Lower half of a slide-in power supply's case, 80×195×40 mm. It carries everything and earths the metal that can be touched. Positions: x from left, y from front, z from below.
- Fan 40 square, 28 deep, holes on a 32 square: x 21.4, z 20. Handle on its right-hand holes, pulled with 150 N.
- Inlet, lowered into a 20×27.5 opening: x 56.3, z 20.
- Lamp clips, 5 mm: x 71.8, z 20.3/26.8/33.3.
- Latch inside right wall: 3 mm rivets at y/z 28.2/13, 34.4/9; teeth at y 4–12, z 3.7–6.7 and 15.3–18.3; arm out through the front panel, z 5–17; stroke ends at x 75.4.
- Standoffs, 5.4 mm: x 8/72, y 41/189. They hold the board's underside at z 5; its card edge leaves at the rear. M4 stud: x 70.5, y 23.
- Slot key, 6 wide: x 37.4, behind y 183.5.
- Cover: open over the fan (x<41.7, y<29.6); skirts to z 27.2 (y<21.8), 28.2 (y<49.4), then 11.4, notched to z 14.5 at y 110.5–122; tongues inside walls to z 5.4, y 123–139; M3 screws at y/z 53.5/16, 189.8/15 (both sides), 4.5/33 (right); flange ends at x 42.1, y 28.2.
- 200,000 yearly.

One blank gives the floor, walls and front panel, so every seat comes from the same die. It is 0.8 mm galvanised steel DX51D, stamped progressively; the zinc conducts, so it also serves as earth.

The fan is as tall as the case, so the floor is cut away under it. Between the fan's mouth and the inlet the panel narrows to 6.3 mm, too slender to hold the handle alone. A strap 3.5 mm wide runs back from its top and hooks 0.1 mm behind the cover's flange. It carries the upper leg's 75 N off-centre, at 135 MPa.

Tabs step inward to lie behind the cover. Those for screws have drawn collars with 1.8 mm of thread; plain sheet offers 0.8 mm.

The panel's edge at x 75.4 stops the latch. The rear notch, 7 × 12 mm, clears the key and lets a driver reach the lower handle screw. A raised seat hides the earth stud's head.

The part in FreeCAD (millimetres):

```python
"""Base."""

import math

import FreeCAD as App
import Part
from FreeCAD import Vector

W, L, H, T = 80, 195, 40, 0.8
BEND, RELIEF, GAP, JOG = 2 * T, 1, 0.2, 2.2  # outside radius, relief slot, seam, length of a joggle
TAB_PLAY, LEAD_IN = 0.1, (0.6, 2)  # between a tab and the wall outside it; its tip turns in so far, over this length
SEAM_FRONT, SEAM_HIGH, SEAM_LOW = 27, 28, 11.2
STEP_Y, DROP_Y, EAR_Y = 22, 47.2, 186.5
HOOK_Y, HOOK_Z, TONGUE_Y = (111, 121.5), 12.3, (123, 139)
FRONT_SCREW, MID_SCREW, REAR_SCREW = (4.5, 33), (53.5, 16), (189.8, 15)  # y, z
WALL_HOLE = (4.2, 22.6)
COLLAR_H = 1
STRAP_X = (42.7, 46.2)
STRAP_HOOK = 28.3
STRAP_END = 32.5
KEY_W, KEY_DEEP = 7, 12  # notch for the key in the bay's floor
SIDE_SCREWS = [(W, *FRONT_SCREW)] + [(x, *s) for s in (MID_SCREW, REAR_SCREW) for x in (W, 0)]
FAN_HOLES = 32
FAN_X = 21.4
FAN_Z = H / 2
FAN_SCREW_D = 4
MOUTH_D, MOUTH_W, NOTCH_X, NOTCH_Y = 37.2, 23.4, 41.7, 29.4
FAN_LEFT, HANDLE_X = FAN_X - FAN_HOLES / 2, FAN_X + FAN_HOLES / 2
FAN_ZS = (FAN_Z - FAN_HOLES / 2, FAN_Z + FAN_HOLES / 2)
INLET_X = 56.3
INLET_Z = 20
INLET_CUT = (20, 27.5)
STUD, STUD_SEAT_D, STUD_SEAT_H = (70.5, 23), 9, 0.8  # a raised seat hides the stud's head
STUD_Z = STUD_SEAT_H + T
LAMP_X, LAMP_Z, LAMP_PITCH = 71.8, 26.8, 6.5
LAMP_ZS = (LAMP_Z + LAMP_PITCH, LAMP_Z, LAMP_Z - LAMP_PITCH)
BEZEL_SHANK = 5
LATCH_Z = 11
TOOTH_Y = (4, 12)
TOOTH_SLOT = (4.1, 7.5)
WINDOW_X, WINDOW_Z, STOP_X, STOP_Z = 74, 17.6, 75.4, 9.5
RIVETS = [(28.2, LATCH_Z + 2), (34.4, LATCH_Z - 2)]
RIVET_D, RIVET_HEAD = 3, 4.2
PCB_Z = 5
MOUNTS = [(x, y) for y in (41, 189) for x in (8, 72)]
STANDOFF_D = 5.4


def across(y):
    """The x, z plane at y. It faces the front."""
    return App.Placement(Vector(0, y, 0), App.Rotation(Vector(1, 0, 0), 90))


def section(x):
    """The y, z plane at x. It faces right."""
    return App.Placement(Vector(x, 0, 0), App.Rotation(Vector(1, 1, 1), 120))


def level(z):
    """The x, y plane at z. It faces up."""
    return App.Placement(Vector(0, 0, z), App.Rotation())


def patch(plane, depth, *areas):
    """Rectangles (u0, u1, v0, v1) on a plane, extruded as one."""
    boxes = [Part.makeBox(u1 - u0, v1 - v0, depth, Vector(u0, v0, 0)) for u0, u1, v0, v1 in areas]
    body = boxes[0]
    for box in boxes[1:]:
        body = body.fuse(box)
    body.Placement = plane
    return body


def pins(plane, depth, radius, *places):
    """Cylinders that stand on a plane at places (u, v)."""
    body = Part.makeCompound([Part.makeCylinder(radius, depth, Vector(u, v, 0)) for u, v in places])
    body.Placement = plane
    return body


def rounded(body, way, radius):
    """The body with its edges along a direction filleted."""
    edges = [e for e in body.Edges if abs(e.tangentAt(e.FirstParameter).dot(way)) > 0.999]
    return body.makeFillet(radius, edges)


def fold(plane, middle, width, t=T, inside=T):
    """Sheet bent along its middle line."""
    points = [Vector(*p) for p in middle]
    ways = [(q - p).normalize() for p, q in zip(points, points[1:])]
    normals = [Vector(-w.y, w.x, 0) for w in ways]
    radius = inside + t / 2

    # points of the middle line with their normals: start, three for each bend, end
    stations = [(points[0], normals[0])]
    for i, p in enumerate(points[1:-1]):
        a, b = ways[i], ways[i + 1]
        half = a.getAngle(b) / 2
        turn = 1 if a.cross(b).z > 0 else -1
        reach = radius * math.tan(half)
        bisector = (normals[i] + normals[i + 1]).normalize()
        stations += [
            (p - a * reach, normals[i]),
            (p + bisector * (turn * radius * (1 / math.cos(half) - 1)), bisector),
            (p + b * reach, normals[i + 1]),
        ]
    stations.append((points[-1], normals[-1]))

    left = [p + n * (t / 2) for p, n in stations]
    right = [p - n * (t / 2) for p, n in stations]
    outline = []
    for corner, side in ((right[0], left), (left[-1], right[::-1])):
        outline.append(Part.LineSegment(corner, side[0]))
        for i in range(1, len(side) - 1, 3):
            outline.append(Part.LineSegment(side[i - 1], side[i]))
            outline.append(Part.Arc(side[i], side[i + 1], side[i + 2]))
        outline.append(Part.LineSegment(side[-2], side[-1]))
    body = Part.Face(Part.Wire([c.toShape() for c in outline])).extrude(Vector(0, 0, width))
    body.Placement = plane
    return body


def joggle(start, end, lead_in=True):
    """Middle line of a tab that steps in from the right wall, to lie inside the other half of the case."""
    way, x = 1 if end > start else -1, W - 1.5 * T - TAB_PLAY
    line = [(W - T / 2, start - way), (W - T / 2, start + way * 0.4), (x, start + way * (JOG - 0.4)), (x, end)]
    return line + [(x - LEAD_IN[0], end + way * LEAD_IN[1])] * lead_in


cut_left, cut_right, tab_x = INLET_X - INLET_CUT[0] / 2, INLET_X + INLET_CUT[0] / 2, W - 1.5 * T - TAB_PLAY
base = fold(across(L), [(T / 2, H), (T / 2, T / 2), (W - T / 2, T / 2), (W - T / 2, H)], L)

# seam with the cover
seam = patch(
    section(0), W,
    (0, STEP_Y, SEAM_FRONT - GAP, H),
    (STEP_Y, L, SEAM_HIGH, H),
    (DROP_Y, L, SEAM_LOW, H),
    (DROP_Y - T, L, SEAM_LOW, SEAM_LOW + RELIEF),
)
seam = seam.cut(patch(section(0), W, (*HOOK_Y, SEAM_LOW, HOOK_Z)))
seam = seam.fuse(patch(
    section(0), W,
    (HOOK_Y[1], TONGUE_Y[1] + 0.5, SEAM_LOW - JOG, H),
    (EAR_Y, L, SEAM_LOW - JOG, H),
    (EAR_Y - RELIEF, EAR_Y, SEAM_LOW - JOG - T, H),
    (L - BEND - GAP, L, SEAM_LOW - JOG - T, H),
))
base = base.cut(seam)

tabs = Part.makeCompound([
    fold(level(SEAM_LOW + RELIEF), joggle(DROP_Y, MID_SCREW[0] + 5, False), SEAM_HIGH - SEAM_LOW - RELIEF),
    fold(across(HOOK_Y[1]), joggle(HOOK_Z, HOOK_Z + 7), HOOK_Y[1] - HOOK_Y[0]),
    fold(across(L - BEND - GAP), joggle(SEAM_LOW - JOG, REAR_SCREW[1] + 5), L - BEND - GAP - EAR_Y),
])
# they lie inside the cover's skirts
base = base.fuse(tabs).fuse(tabs.mirror(Vector(W / 2, 0, 0), Vector(1, 0, 0)))

# the floor is open under the fan
base = base.cut(patch(
    level(0), BEND + T,
    (0, NOTCH_X, 0, NOTCH_Y),
    (NOTCH_X, STOP_X, 0, BEND),
    (STOP_X, STOP_X + RELIEF, 0, BEND + T),
))
base = base.cut(patch(level(0), T, (BEND + T, W - BEND - T, L - BEND - T, L)))
sill = BEND + T + RELIEF  # closes the slot under the card edge
base = base.fuse(fold(section(sill), [(L - 4, T / 2), (L - T / 2, T / 2), (L - T / 2, PCB_Z - 1)], W - 2 * sill))
# upside down, the module stops short; a driver also passes here to the lower handle screw
base = base.cut(patch(level(0), PCB_Z, (HANDLE_X - KEY_W / 2, HANDLE_X + KEY_W / 2, L - KEY_DEEP, L + KEY_DEEP)))
base = base.cut(patch(section(0), T, (0, BEND, 0, H)))
base = base.fuse(patch(section(0), T, (BEND, NOTCH_Y, BEND + T, FAN_ZS[1])))  # left wall beside the fan
base = base.fuse(fold(level(0), [(T / 2, BEND + T), (T / 2, T / 2), (FAN_X - MOUTH_W / 2, T / 2)], H))  # left fan ear
base = base.fuse(fold(section(NOTCH_X), [(4, T / 2), (T / 2, T / 2), (T / 2, 4)], STOP_X - NOTCH_X))

panel = rounded(patch(across(T), T, (FAN_X + MOUTH_W / 2, NOTCH_X - RELIEF, 0, H)), Vector(0, 1, 0), 1)
panel = panel.fuse(patch(
    across(T), T,
    (FAN_X + MOUTH_W / 2, cut_left, BEND + T, H - 4),
    (cut_left, STOP_X, BEND + T, STOP_Z),
    (cut_right, WINDOW_X, STOP_Z, WINDOW_Z),
    (cut_right, W - T - BEND - T, WINDOW_Z, H - T - GAP),
    (cut_right, W - T - GAP, WINDOW_Z, SEAM_HIGH - RELIEF),
))
panel = panel.cut(patch(across(T), T, (cut_left, cut_right, INLET_Z - INLET_CUT[1] / 2, H)))
panel = panel.cut(pins(across(T), T, BEZEL_SHANK / 2 + 0.1, *[(LAMP_X, z) for z in LAMP_ZS]))
base = base.fuse(panel)

strap_z = H - BEND - T / 2  # the strap takes the pull of the handle's upper leg into the cover
base = base.fuse(
    fold(section(STRAP_X[0]), [(T / 2, H - 5), (T / 2, strap_z), (STRAP_END, strap_z)], STRAP_X[1] - STRAP_X[0])
)
base = base.fuse(patch(level(strap_z - T / 2), T, (NOTCH_X - GAP, STRAP_X[1], STRAP_HOOK, STRAP_END)))
base = base.fuse(fold(level(SEAM_HIGH), [(W - 5, T / 2), (tab_x, T / 2), (tab_x, 9)], H - BEND - GAP - SEAM_HIGH))

# 40 mm fan seat
base = base.cut(pins(across(T), T, MOUTH_D / 2, (FAN_X, FAN_Z)))
for x, d in ((FAN_LEFT, FAN_SCREW_D + 0.2), (HANDLE_X, 3.4)):
    base = base.cut(pins(across(T), T, d / 2, *[(x, z) for z in FAN_ZS]))

for s in (-1, 1):
    z0, z1 = sorted(LATCH_Z + s * z for z in TOOTH_SLOT)
    slot = patch(section(W - T), T, (TOOTH_Y[0] - 0.8, TOOTH_Y[1] + 0.8, z0, z1))
    base = base.cut(rounded(slot, Vector(1, 0, 0), 0.4))
base = base.cut(pins(section(W - T), T, 1.5, WALL_HOLE))

seat = (STUD_SEAT_D / 2 + STUD_SEAT_H, STUD_SEAT_D / 2, STUD_SEAT_H)
base = base.fuse(Part.makeCone(*seat, Vector(*STUD, T))).cut(Part.makeCone(*seat, Vector(*STUD, 0)))
# holes of the standoffs and the earth stud
base = base.cut(pins(level(0), STUD_Z, STANDOFF_D / 2, *MOUNTS))
base = base.cut(pins(level(0), STUD_Z, 2, STUD))

for rivet in RIVETS:
    place, inward = Vector(W, *rivet), Vector(-1, 0, 0)
    base = base.cut(Part.makeCylinder((RIVET_D + 0.1) / 2, T, place, inward))
    base = base.cut(Part.makeCone(RIVET_HEAD / 2, 0, RIVET_HEAD / 2, place, inward))
for x, y, z in SIDE_SCREWS:  # drawn collars, tapped M3
    out = 1 if x > W / 2 else -1
    place, inward = Vector(x - out * (T + TAB_PLAY), y, z), Vector(-out, 0, 0)
    base = base.fuse(Part.makeCylinder((3 + T) / 2, T + COLLAR_H, place, inward))
    base = base.cut(Part.makeCylinder(1.5, T + COLLAR_H, place, inward))

result = base.removeSplitter()
Part.show(result)
```
